On each side of a pallet truck's drive frame a castor pushes up on a horizontal seat plate, and this part carries that push into the frame's side wall and the shelf above. Take the wall's inner face and the seat's upper face as zero. The castor's axis is 80 mm inward, and its square mounting plate is 104 mm wide. The seat reaches 138 mm inward. The shelf, 25 mm thick, has its underside at 126 mm and its inner edge 120 mm inward. Weld beads run along the corners where the wall meets seat and shelf. The castor may carry 5.4 kN on an uneven floor. Two per truck make 300 a year.

The seat alone would bend like a shelf bracket, with 5.4 kN standing 80 mm from the wall. An upright plate over the castor's axis stops that. It is laser-cut from S355 and welded along seat, wall and shelf.

Its foot runs 130 mm inward, almost to the far edge of the castor's mounting plate, so nearly the whole plate is backed. That leaves 8 mm of seat for the weld's end. The top ends at 100 mm, inside the shelf's edge, and the free edge slopes between the two. The two corners at the wall are cut off by 10 mm, so the gusset passes over the weld beads there.

Strength does not set the thickness: 0.43 kN m at the wall, where the cut corners leave a section 106 x 25 mm, gives about 9 MPa. At 25 mm it can be cut from the shelf's plate.

The part in CadQuery (millimetres):

```python
"""Castor gusset."""

import cadquery as cq

HEAVY = 25
FRAME_BOTTOM = 151
SHELF_TOP = 302
SHELF_UNDER = SHELF_TOP - HEAVY

high = SHELF_UNDER - FRAME_BOTTOM
result = (
    cq.Workplane("YZ")
    .polyline([(-130, 0), (-10, 0), (0, 10), (0, high - 10), (-10, high), (-100, high)])
    .close()
    .extrude(HEAVY / 2, both=True)
)
```
